Under the roof brim of a driverless van, a dark band covers the front between two side cheeks, 400 a year, in sun, frost and washing water. Measured from the midline, ahead of the front axle and up from the road, its top edge fixes under a steel deck at 1,598 mm on four pads of foam tape, 36 mm long and pressed to 1 mm, and runs from 377 mm ahead at the midline to 171 mm ahead at the cheeks, 493 mm out; below, it must lap in front of nose panels that end at 1,563 mm and stand 302 mm ahead at 1,520 mm height. Hanging from the deck are a camera bar, from 75 mm right to 125 mm left and down to 1,566 mm, with its face 376 mm ahead, and a speaker from 182 to 78 mm right whose horn reaches down to 1,547 mm; both need a free view, and the band goes on from the front after them.

Because the cameras and speaker already hang from the deck, closed holes would not pass over them. I cut one window open to the top edge instead, from 186 mm right to 128 mm left and down to 1,564 mm, with a deeper notch to 1,545 mm under the horn. The band then slides straight on.

It is 3 mm ASA, vacuum-formed and pulled forward, then routed. At the cheek seams the surface still leans about 26 degrees to the pull; carried further round the corner it would run parallel and stick, so the band ends there.

The upper part stands nearly upright down to a knee at 1,566 mm. From there it slopes back to 313 mm ahead at its lower edge, 1,520 mm up. That laps 43 mm over the nose panels, and water runs off outside them. The window's four lower corners are rounded at 5 mm for the cutter. A row of 45 slanting slots, 6 mm wide, crosses the sloping part; those under the horn are shorter.

On both sides of the window the top edge is turned back under the deck as a lip 12 mm deep, which holds the band. It weighs about 0.26 kg, and foam tape wants some 55 cm² per kilogram of lasting load, so 14 cm²; on a bare 3 mm edge the four pads would grip only 4 × 36 × 3 mm, or 4.3 cm². On the lip, pads 10 mm wide grip 14.4 cm², which is only just enough, so I run the tape on between them, 10 mm wide along all of the lip: about 78 cm². A formed sheet follows the tool's slope on both faces, so the router skims the lip's top level for the tape. Its underside, which lies on the tool, has 2 degrees of draft, so the lip thins toward its free edge, to 2.6 mm beside the window and 2 mm at the cheeks. The band slides on 2 mm low, clear of the tape, and is then pressed up.

The part in build123d (millimetres):

```python
"""Camera band."""

import functools
import math
from build123d import *
from build123d.topology.two_d import BRepBuilderAPI_MakeFace

WHEELBASE = 1810
TYRE_D = 516
AXLE_Z = TYRE_D / 2
SIDE_X, LEAN = 530, 2  # half width at the belt; the sides lean in above it
FIELD_Z = 715
BELT_Z = 662
EAVE_Z = 1600
WALL = 3
BOND = 1
ARCH_R, LIP_W, LIP_H, LIP_X, FLARE_W = 306, 34, 3, 540, 95
ARCHES = ((8, 1.5), (WHEELBASE, 0))  # middle of each arch, and how far its lip toes in
FLAT_TO = -20  # the side is flat back from here
NOSE = [  # height, foremost point, corner radius, radius of the bow, taper of the side
    (140, -494, 145, 1000, 4), (360, -492, 150, 1020, 4), (630, -474, 170, 1020, 4), (1000, -423, 205, 1000, 5),
    (1440, -326, 220, 1100, 6.5), (1640, -262, 185, 1100, 7)]
VISOR_Z = 630
VISOR_TOP = 1436
VISOR_X = 403
VISOR_R = 66
VISOR_SINK = 14
BEVEL_W = 24
BRIM = (524, -385, 225, 800, 1)  # half width, foremost point, corner radius, radius of the bow, taper
BAND_Z, BAND_KNEE, BAND_TOP, BAND_SEAM = 1520, 1566, EAVE_Z - 2 - BOND, 1.4
FORWARD = Vector(0, -1, 0)
cached = functools.cache


def sin(degrees):
    return math.sin(math.radians(degrees))


def cos(degrees):
    return math.cos(math.radians(degrees))


def tan(degrees):
    return math.tan(math.radians(degrees))


def ease(a, b, v):
    """0 at a, 1 at b, level at both."""
    t = min(max((v - a) / (b - a), 0), 1)
    return t * t * (3 - 2 * t)


def steps(*stops):
    """From stop to stop in even steps: start, count, stop, count, stop ..."""
    return [a + (b - a) * k / n for a, n, b in zip(stops[::2], stops[1::2], stops[2::2]) for k in range(n)] + [stops[-1]]


def faired(rows, v):
    """The row at v, on a fair curve through the given rows."""
    k = max(i for i in range(len(rows) - 1) if i == 0 or rows[i][0] <= v)
    p, a, b, q = rows[max(k - 1, 0)], rows[k], rows[k + 1], rows[min(k + 2, len(rows) - 1)]
    h = b[0] - a[0]
    t = (v - a[0]) / h
    return [a[i] + (b[i] - a[i]) * t * t * (3 - 2 * t) + h * t * (1 - t) * ((1 - t) * (b[i] - p[i]) / (b[0] - p[0]) - t * (q[i] - a[i]) / (q[0] - a[0])) for i in range(1, len(a))]


def solve(f, a, b):
    """Where f changes its sign between a and b."""
    for _ in range(26):
        m = (a + b) / 2
        a, b = (m, b) if (f(m) > 0) == (f(a) > 0) else (a, m)
    return a


def plan(s, width, front, corner, bow, taper):
    """Half width and Y of the nose in plan. s: below 0 the flat side in metres, to 1 the taper, to 2 the corner, to 3 the bow."""
    if s <= 0:
        return width, FLAT_TO - 1000 * s
    x, y = width - corner * cos(taper), FLAT_TO + corner * sin(taper) - front - bow
    along = -x * sin(taper) - y * cos(taper)
    run = -along + math.sqrt(along ** 2 - x * x - y * y + (bow - corner) ** 2)
    cx, cy = x - run * sin(taper), y - run * cos(taper)
    end = math.degrees(math.atan2(-cy, cx))
    if s <= 1:
        return width - s * run * sin(taper), FLAT_TO - s * run * cos(taper)
    if s <= 2:
        a = taper + (end - taper) * (s - 1)
        return cx + corner * cos(a), front + bow + cy - corner * sin(a)
    a = end + (90 - end) * (s - 2)
    return bow * cos(a), front + bow - bow * sin(a)


def side_x(z):
    return SIDE_X - max(z - FIELD_Z, 0) * tan(LEAN) - 30 * ease(620, 275, z)


def visor_x(z):
    return VISOR_X - 14 * ((z - 1000) / 400) ** 2


def beyond_visor(x, z):
    """How far a point lies outside the edge of the van's front panel, which lies below the band."""
    u, v = abs(x) - visor_x(z) + VISOR_R, max(z - VISOR_TOP, VISOR_Z - z) + VISOR_R
    return math.hypot(max(u, 0), max(v, 0)) + min(max(u, v), 0) - VISOR_R


def skin(s, z, sunk=None):
    """A point of the right half of the body, with its arch flares, the skirt's scoop and the recess of the front panel; s from 3 to 6 is the left half."""
    x, y = plan(min(s, 6 - s), side_x(z), *faired(NOSE, z))
    x -= 20 * ease(490, 355, z) * ease(272, 355, z) * ease(250, 520, y) * ease(1560, 1250, y)
    for middle, toe in ARCHES:
        r = math.hypot(y - middle, max(z - AXLE_Z, 0))
        flare = ease(ARCH_R + LIP_W + FLARE_W, ARCH_R + LIP_W, r) * ease(BELT_Z - 4, 600, z) * ease(380, 480, x)
        x += flare * (LIP_X - LIP_H + (y - middle - 100) * tan(toe) - x)
    if y < -150:
        y += VISOR_SINK * (ease(BEVEL_W, 2, beyond_visor(x, z)) if sunk is None else sunk)
    return Vector(-x if s <= 3 else x, y, z)


def on_front(x, z, surface=skin):
    return surface(solve(lambda s: surface(s, z).X - x, 1.2, 4.8), z)


@cached
def stations(surface, us, vs):
    """Points of a surface with their outward normals."""
    return [[(p := surface(u, v), (surface(u + 1e-4, v) - p).cross(surface(u, v + 0.02) - p).normalized()) for u in us] for v in vs]


def net(row):
    """Control points of the cubic spline that runs through a row of points."""
    inner = [(8 * b - a - c) / 6 for a, b, c in zip(row, row[1:], row[2:])]
    return [row[0], (2 * row[0] + inner[0]) / 3, *inner, (2 * row[-1] + inner[-1]) / 3, row[-1]]


def patch(surface, us, vs, depth):
    """The surface between those stations, depth below the outside, as one spline face."""
    rows = [net([p - n * depth for p, n in row]) for row in stations(surface, tuple(us), tuple(vs))]
    spline = Face.make_surface_from_array_of_points([[(0, 0, 0), (0, 1, 0)], [(1, 0, 0), (1, 1, 0)]]).geom_adaptor()
    spline.IncreaseDegree(3, 3)
    for knot in steps(0, len(us) - 1, 1)[1:-1]:
        spline.InsertUKnot(knot, 1, 1e-9)
    for knot in steps(0, len(vs) - 1, 1)[1:-1]:
        spline.InsertVKnot(knot, 1, 1e-9)
    for i, column in enumerate(zip(*rows), 1):
        for j, point in enumerate(net(column), 1):
            spline.SetPole(i, j, point.to_pnt())
    return Face(BRepBuilderAPI_MakeFace(spline, 1e-7).Face())


def behind(face, pull, reach=700):
    return Solid.extrude(face, Vector(pull) * -reach)


def view(pull):
    """The plane in which a panel is trimmed."""
    pull = Vector(pull).normalized()
    return Plane(origin=(0, 0, 0), x_dir=(1, 0, 0) if abs(pull.Z) > 0.9 else Vector(0, 0, 1).cross(pull), z_dir=pull)


def seen(pull, *runs):
    """The outline through runs of points on the body, as seen along the pull."""
    flat = [[Vector(*tuple(view(pull).to_local_coords(p))[:2]) for p in run] for run in runs]
    return Face(Wire([Edge.make_spline([*run, after[0]]) if len(run) > 1 else Edge.make_line(run[0], after[0]) for run, after in zip(flat, flat[1:] + flat[:1])]))


def through(outline, pull):
    return Solid.extrude(view(pull).offset(-2400) * outline, Vector(pull).normalized() * 4800)


def arch_lip(which, depth):
    """The raised band round a wheel arch, as a flat disc with a bevelled rim."""
    middle, toe = ARCHES[which]
    r, rim = ARCH_R + LIP_W - depth * tan(15), ARCH_R + LIP_W + 12 - depth
    with BuildPart() as lip:
        with BuildSketch(Plane.XZ) as section:
            Polygon((0, -depth), (r, -depth), (rim, -depth - (rim - r) * tan(30)), (rim, -depth - 12), (0, -depth - 12), align=None)
            fillet(section.vertices().sort_by_distance((r, -depth, 0))[0], 15 - depth)
        revolve(axis=Axis.Z)
    return Plane(origin=(-LIP_X + 100 * tan(toe), middle, AXLE_Z), x_dir=(0, 0, -1), z_dir=(-cos(toe), -sin(toe), 0)) * lip.part


def band(s, z):
    """The camera band: upright under the brim, then sloping back to the nose."""
    half = min(s, 6 - s)
    width, front, corner, bow, taper = BRIM
    inset = 8 + (BAND_TOP - z) * 0.12
    high = Vector(*plan(half, width - inset, front + inset, corner - inset, bow - inset, taper))
    low = Vector(*plan(half, side_x(BAND_Z), *faired(NOSE, BAND_Z)))
    low += (Vector(1, 0) * cos(30 * max(half, 0)) - Vector(0, 1) * sin(30 * max(half, 0))) * 8
    knee = BAND_KNEE - z
    t = (knee + math.hypot(knee, 4)) / 2 / (BAND_KNEE - BAND_Z)
    t -= 0.85 * (t - 1 + math.hypot(t - 1, 0.1)) / 2
    p = high + (low - high) * t
    x = p.X - 0.8 * ease(20, 130, p.Y + (BAND_TOP - z) * 0.5) * (p.X - side_x(z) - 4)
    return Vector(-x if s <= 3 else x, p.Y, z)


BAND_GRID = (band, steps(1.2, 8, 2, 12, 4, 8, 4.8), steps(1495, 24, 1625))
CAMERA_Z = 1582
WINDOW_X = (-186, 128)
SCOOP_X, SCOOP_Z = (-178, -84, -72), 1545  # the notch under the speaker: both ends of its floor, and where it meets the knee
MESH_PITCH, MESH_W, MESH_X = 15, 6, 330
DECK_LIP, LIP_DRAFT = 12, 2  # depth of the lip under the deck, and the draft of its underside


def on_band(x, z):
    return on_front(x, z, band)


def lip_under(s, depth):
    """The underside of the lip that the tape holds; it rises toward the rear, so that it leaves the tool."""
    edge = band(s, BAND_TOP)
    inward = Vector(0, 0, 1).cross(band(s + 1e-3, BAND_TOP) - edge).normalized()
    return edge + inward * depth + Vector(0, 0, depth * tan(LIP_DRAFT) / inward.Y - WALL)


LIP_GRID = (lip_under, steps(BAND_SEAM + 0.028, 6, 2, 24, 4, 6, 6 - BAND_SEAM - 0.028), steps(1, 2, DECK_LIP))  # from cheek to cheek; the window cuts it in two


@cached
def band_outline():
    a, b, low = BAND_SEAM + 0.028, 6 - BAND_SEAM - 0.028, BAND_KNEE - 2
    across = lambda s0, s1, z: [band(s, z) for s in steps(s0, 12, s1)[:-1]]
    s0, s1 = (solve(lambda s: band(s, CAMERA_Z).X - x, 2, 4) for x in WINDOW_X)
    toe, foot, knee = (solve(lambda s: band(s, z).X - x, 2, 4) for x, z in zip(SCOOP_X, (SCOOP_Z, SCOOP_Z, low)))
    heights = steps(BAND_Z, 6, BAND_TOP)
    outline = seen(FORWARD, [band(s, BAND_Z) for s in steps(a, 5, 2, 8, 4, 5, b)[:-1]], [band(b, z) for z in heights[:-1]],
                   [band(s, heights[-1]) for s in steps(b, 5, 4, 4, s1)[:-1]], [band(s1, heights[-1])], across(s1, knee, low), [band(knee, low)], across(foot, toe, SCOOP_Z), [band(toe, SCOOP_Z)], [band(s0, low)],
                   [band(s, heights[-1]) for s in steps(s0, 4, 2, 5, a)[:-1]], [band(a, z) for z in heights[:0:-1]])
    flat = lambda p: tuple(view(FORWARD).to_local_coords(p))[:2]
    share = lambda x: 0.36 if WINDOW_X[0] - 16 < x < SCOOP_X[2] else 1
    ends = [(Vector(flat(on_band(x - 11, BAND_Z + 9))), Vector(flat(on_band(x - 11 + 22 * share(x), BAND_Z + 9 + 24 * share(x))))) for x in steps(-MESH_X, 2 * MESH_X // MESH_PITCH, MESH_X)]
    outline = outline.fillet_2d(5, [outline.vertices().sort_by_distance((*flat(band(*p)), 0))[0] for p in ((s0, low), (toe, SCOOP_Z), (foot, SCOOP_Z), (s1, low))])
    return Face(outline.outer_wire(), [SlotCenterPoint((a + b) / 2, b, MESH_W, mode=Mode.PRIVATE).wire() for a, b in ends])


grid = BAND_GRID
pull = FORWARD
outline = band_outline()
lips = ()
start = 0
wall = WALL

outside, inside = (behind(patch(*grid, depth), pull).fuse(*[arch_lip(k, depth) for k in lips]) if lips else behind(patch(*grid, depth), pull) for depth in (start, start + wall))
with BuildPart() as panel:
    add(through(outline, pull))
    add(outside, mode=Mode.INTERSECT, clean=False)
    # the hollow stays clear of the lip, whose top the outline trims
    add(inside.cut(Solid.extrude(patch(*LIP_GRID, 0), Vector(0, 0, 2 * WALL))), mode=Mode.SUBTRACT, clean=False)

result = max(panel.solids(), key=lambda s: s.bounding_box().diagonal)
```
